Six upright posts join a multirotor's upper frame, which carries the rotor arms, to its landing frame. At four of them the landing frame's tube runs askew to the arm, two in each sense. This part is for one such pair.

Heights are from the landing frame tube's axis:
- That tube is 25 mm across. Two clamp halves grip it and the post, up to 47 mm.
- The clamp's M5 screws cross the post at 21 and 38 mm. Seen from above, they point 30° anticlockwise from the arm.
- The arm's root tube, 45 mm across, lies on top with its axis at 222 mm.
- A strut is welded to the outer side and props the root tube. It slopes up outward at 30°, and its axis meets the post's at 74 mm. The rotor lifts the arm with 280 N, 570 mm outward of the post.
- Bars join neighbouring arms at the root tubes' height.
- 100 a year.

The rotor bends the post just above the clamp. Its whole moment is 280 N × 570 mm = 160 N m, which alone would put 120 MPa into a 28 × 3 mm tube. That is about all that 6061 stands beside a weld, so the post relies on the bars between the arms to take a good part of it.

The foot is cut square 13.5 mm above the frame tube's axis, 1 mm clear of that tube, so the clamp alone sets the height. The top is notched to fit round the 45 mm root tube.

Two 5.5 mm holes go through both walls, turned 30° from the arm. They are drilled through a template after welding, since the clamp's screws must pass whatever the heat has moved.

The part in FreeCAD (millimetres):

```python
"""Left-hand post.

It lies along +X with its foot at the origin, 13.5 above the frame tube's axis; +Z points outward along the arm.
The heights below are from the ground, with the frame tube's axis at TOP_Z; only those in CLAMP_SCREWS are from that axis.
"""

import math
import FreeCAD as App
import Part
from FreeCAD import Vector


def sin(a):
    return math.sin(math.radians(a))


def cos(a):
    return math.cos(math.radians(a))


X, Z = Vector(1, 0, 0), Vector(0, 0, 1)
CLEAR = {3: 3.4, 4: 4.5, 5: 5.5, 6: 6.6}  # clearance holes, ISO 273 medium
ARM_Z = 812
POST_WALL = 3
WELD_GAP = 0.1
TOP_Z = 590
POST_D, POST_FOOT = 28, 603.5
ARM_D = 45
CLAMP_SCREWS = (38, 21, -19)


def across(at, way, d, size):
    """A cross hole through both walls of a tube of that size."""
    return Part.makeCylinder(d / 2, size + 2, at - way * (size / 2 + 1), way)


def post(turn):
    arm_x = ARM_Z - POST_FOOT - WELD_GAP
    ear = (POST_D - POST_WALL) / 2  # the saw leaves a land on both ears
    length = arm_x - math.sqrt((ARM_D / 2) ** 2 - ear**2)
    tube = Part.makeCylinder(POST_D / 2, length, Vector(0, 0, 0), X)
    bore = Part.makeCylinder(POST_D / 2 - POST_WALL, length + 2, Vector(-1, 0, 0), X)
    notch = Part.makeCylinder(ARM_D / 2, 200, Vector(arm_x, 0, -100), Z)
    way = Vector(0, -sin(turn), cos(turn))
    holes = [across(Vector(TOP_Z + z - POST_FOOT, 0, 0), way, CLEAR[5], POST_D) for z in CLAMP_SCREWS[:2]]
    tube = tube.cut(bore).cut(notch)
    for hole in holes:
        tube = tube.cut(hole)
    return tube


result = post(30)
Part.show(result)
```
